A forearm crutch needs a lower leg that slides inside its upper tube and sets the grip anywhere from about 770 to 950 mm above the floor. The upper tube has a 19.6 mm bore, ends 338 mm below the grip's axis in a collar of 19.2 mm bore that reaches 10 mm further down, has nine 7 mm holes at 25 mm pitch from 93 to 293 mm below that axis, and is crossed by an M5 bolt 35 mm below it; a spring button of 6.9 mm locks the two, and a rubber tip for 19 mm tube closes the bottom, its floor 14 mm thick. In a stumble one crutch may take the wearer's whole 900 N, indoors or out, on a grip that reaches 115 mm ahead of the tubes' axis, and we make 100 a year.

Tip and upper bore both point to stock 19 mm tube, and 6061-T6 with a 1.5 mm wall is enough. Taken as this section all the way from floor to a grip at 950 mm, it buckles at about π² x 69,000 x 3,180 / 950² = 2.4 kN, against 900 N. But the hand presses about 65 mm ahead of the axis, and the bending governs. In the highest setting the tube enters the upper one at 620 of 958 mm, where it bears 900 x 65 x 620 / 958 = 38 N m. Over a section modulus of 335 mm³ that is 113 MPa; the tube's bowing raises it to 113 / (1 - 900 / 2,400) = 181 MPa, and the thrust adds 11 MPa. That makes 192 MPa, against a yield of 240 MPa. The button presses on its hole with 900 / (7 x 1.5) = 86 MPa.

The button sits 665 mm above the floor, which puts the nine settings at 758 to 958 mm. The top end is at 720 mm. In the lowest setting that stops 0.5 mm under the grip's bolt, so the tube can't be longer. In the highest it still leaves 100 mm inside the upper tube. With 0.2 mm of play in the collar and 0.6 mm in the bore, the joint then rocks by about 0.2° each way, or 2 mm at the floor.

That makes a sawn length of 706 mm with one 7 mm hole, through one wall only, drilled in a jig. Anodising keeps the sliding surface clean.

The model, in build123d:

```python
"""Lower crutch tube."""

from build123d import *

TIP_FLOOR = 14
LOWER_TUBE, LOWER_TUBE_TOP = (19, 1.5), 720
BUTTON_Z = 665
BUTTON_D = 7
CUT = Mode.SUBTRACT


def level(z):
    return Plane.XY.offset(z)


def posts(points, d, z0, z1, plane=Plane.XY, mode=Mode.ADD):
    with Locations(*[plane.location * Pos(x, y, (z0 + z1) / 2) for x, y in points]):
        Cylinder(d / 2, abs(z1 - z0), mode=mode)


def holes(points, d, z0, z1, plane=Plane.XY):
    posts(points, d, z0, z1, plane, CUT)


def ring(bore, outside, z0, z1):
    with BuildPart() as part:
        with BuildSketch(level(z0)):
            Circle(outside / 2)
            Circle(bore / 2, mode=CUT)
        extrude(amount=z1 - z0)
    return part.part


d, wall = LOWER_TUBE
with BuildPart() as part:
    add(ring(d - 2 * wall, d, TIP_FLOOR, LOWER_TUBE_TOP))
    holes([(0, BUTTON_Z)], BUTTON_D, 0, d, Plane.YZ)

result = part.part
```
